Two posts hold a clear guide strip above a sled, so that it can run along a router table's fence. 4,000 posts a year.

- The post stands on a 6 mm plate that slides on the table. An M6 screw comes up through the plate and stands 10.3 mm proud.
- The guide is 4 mm thick and lies on the post's top. A thumb screw pinches it there, with M6 thread reaching 9 mm below the guide.
- The table's fence is smooth only from 75 to 110 mm above the table, and the whole edge of the guide must run on that part.
- A knob of 38 mm diameter comes as near as 26.2 mm, axis to axis.
- Up to 50 N presses sideways at the guide; the top should move no more than 0.3 mm.

With 6 mm of plate below and 4 mm of guide above, the post may be 69 to 100 mm long. At 89 mm the guide runs 95 to 99 mm above the table, with room on both sides.

The knob allows a radius of just over 7 mm. A 12 mm post leaves 1.2 mm of air, and in 6061-T6 it moves about 0.2 mm under 50 N: 50 x 91³ / (3 x 69,000 x 1,018).

That makes the part a plain length of drawn 12 mm bar, faced and tapped M6 at both ends and anodised red. Each thread is 13 mm deep, more than either screw needs, and the two holes end well apart. Facing keeps the ends square, as they set the post upright and the guide flat. The edges are broken by 0.5 mm.

CAD program (FreeCAD, mm):

```python
"""Post."""

import FreeCAD as App
import Part
from FreeCAD import Vector

BREAK = 0.5  # chamfer on machined edges
M5, M6, M8 = 5, 6, 8
PITCH = {M5: 0.8, M6: 1.0, M8: 1.25}
THREAD_DEPTH = 13
DRILL_OVER = 4
POST_D = 12
POST_H = 89


def tapped(d, depth=THREAD_DEPTH):
    """A blind tapped hole, down from its mouth."""
    core, drilled = (d - PITCH[d]) / 2, depth + DRILL_OVER
    tip = 0.6 * core
    thread = Part.makeCylinder(d / 2, depth, Vector(0, 0, -depth))
    drill = Part.makeCylinder(core, drilled - depth, Vector(0, 0, -drilled))
    point = Part.makeCone(0, core, tip, Vector(0, 0, -drilled - tip))
    return thread.multiFuse([drill, point])


post = Part.makeCylinder(POST_D / 2, POST_H)
rims = [e for e in post.Edges if isinstance(e.Curve, Part.Circle)]
post = post.makeChamfer(BREAK, rims)
post = post.cut(tapped(M6).rotated(Vector(0, 0, 0), Vector(1, 0, 0), 180))
post = post.cut(tapped(M6).translated(Vector(0, 0, POST_H)))

result = post.removeSplitter()
Part.show(result)
```
